The landing gear needs two arched legs per aircraft, 200 a year. Each carries the hub at its crown and a skid at either foot.

Measure in the arch's own plane from the middle of the crown. That plane leans 9° from upright, so that the feet of the two arches stand further apart than their crowns. The skids lie level, square to the crowns. Two clamps with 16 mm round saddles, 10 mm wide, hold it at 78.7 mm either side. The skids' axes cross 325 mm out and 298 mm down. Each skid has a fitting with a 16.2 mm bore whose floor is 12 mm from the skid's axis. It may turn about the skid to meet the leg. It is glued on over 24 mm, and a 3 mm spring pin locks it, 26 mm from that axis, along the skid's direction.

A pod hangs between the legs. It is 300 mm wide and starts 57 mm below the crown.

The aircraft weighs 15.8 kg with its pod and may land at 1.5 m/s. That is 18 J, shared by four legs, and nothing should stay bent. Grass, mud and rain are normal.

A leg has to swallow 4.5 J by bending, so I want a springy, strong tube: 7075, 16 mm outside with a 2 mm wall. The foot is 241 mm out from the clamp's edge, and the tube yields at 275 mm³ x 503 MPa / 241 mm = 574 N. Leg and crown together give about 0.06 mm/N, which stores 10 J. That is about twice its share.

The arch is one bent tube with no joints. Its crown is straight for 168 mm, just enough for both clamps. Each side then turns 76° on a radius of 213 mm and ends in a straight leg. The large radius is gentle on the tube, and keeps the arch above and outside the pod. The tube must be bent soft and hardened to T6 afterwards, for the 503 MPa is T6's. Bent hard, it would keep stresses of about 0.44 of its yield, and a landing, which opens the bend, would start to yield it at 0.56 x 574 N = 320 N. That stores only 3 J, less than its share.

A 3 mm hole through one wall, 14 mm from each end, takes the pin. Paint protects the tube, except for the last 24 mm at each end, which stay bare for the glue.

CAD program (CadQuery, mm):

```python
"""Leg bow. The origin is the middle of its crown. A pin at each foot keeps the skid's fitting, here called the tee, in line with the skid."""

import math
import cadquery as cq


def sin(degrees):
    return math.sin(math.radians(degrees))


def cos(degrees):
    return math.cos(math.radians(degrees))


ARM_LEVEL = 375
SIDES = (-1, 1)
DOWEL_D = 3
BOW_D, BOW_WALL, BOW_FLAT, BOW_R, BOW_TURN, BOW_LEAN, BOW_TOP = 16, 2, 168, 213, 76, 9, -71
SKID_Z = 10
BOW_FEET = 194
TEE_FLOOR = 12
TEE_PIN_Z = 26
BOW_RISE = (ARM_LEVEL + BOW_TOP - SKID_Z) / cos(BOW_LEAN)
BOW_LEG = (BOW_RISE - BOW_R * (1 - cos(BOW_TURN))) / sin(BOW_TURN)
BOW_Y = BOW_FEET / 2 - BOW_RISE * sin(BOW_LEAN)
SKID_X = BOW_FLAT / 2 + BOW_R * sin(BOW_TURN) + BOW_LEG * cos(BOW_TURN)
BOW_FOOT_X, BOW_FOOT_Z = SKID_X - TEE_FLOOR * cos(BOW_TURN), TEE_FLOOR * sin(BOW_TURN) - BOW_RISE


def leg_way(i, j):
    """Up the leg on side i of the bow at end j."""
    return cq.Vector(-i * cos(BOW_TURN), -j * sin(BOW_TURN) * sin(BOW_LEAN), sin(BOW_TURN) * cos(BOW_LEAN))


def tee(i, j):
    up, inboard = leg_way(i, j), cq.Vector(0, -j, 0)
    return cq.Location(cq.Plane((i * SKID_X, j * BOW_FEET / 2, SKID_Z), inboard - up * inboard.dot(up), up))


def bow(side):
    return cq.Location((0, 0, ARM_LEVEL), (0, 0, 90 - 90 * side)) * cq.Location((0, BOW_Y, BOW_TOP), (BOW_LEAN, 0, 0))


TEE_PIN = cq.Location((0, 0, TEE_PIN_Z), (0, 90, 0))
BOW_PINS = [bow(1).inverse * tee(side, 1) * TEE_PIN for side in SIDES]

knee_x, knee_z = BOW_FLAT / 2 + BOW_R * sin(BOW_TURN), -BOW_R * (1 - cos(BOW_TURN))
mid_x, mid_z = BOW_FLAT / 2 + BOW_R * sin(BOW_TURN / 2), -BOW_R * (1 - cos(BOW_TURN / 2))
path = (
    cq.Workplane("XZ")
    .moveTo(-BOW_FOOT_X, BOW_FOOT_Z)
    .lineTo(-knee_x, knee_z)
    .threePointArc((-mid_x, mid_z), (-BOW_FLAT / 2, 0))
    .lineTo(BOW_FLAT / 2, 0)
    .threePointArc((mid_x, mid_z), (knee_x, knee_z))
    .lineTo(BOW_FOOT_X, BOW_FOOT_Z)
)
leg = (
    cq.Workplane(cq.Plane((-BOW_FOOT_X, 0, BOW_FOOT_Z), (0, 1, 0), (cos(BOW_TURN), 0, sin(BOW_TURN))))
    .circle(BOW_D / 2)
    .circle(BOW_D / 2 - BOW_WALL)
    .sweep(path)
)
for pin in BOW_PINS:
    leg = leg.cut(cq.Workplane(cq.Plane(pin)).circle(DOWEL_D / 2).extrude(BOW_D))

result = leg
```
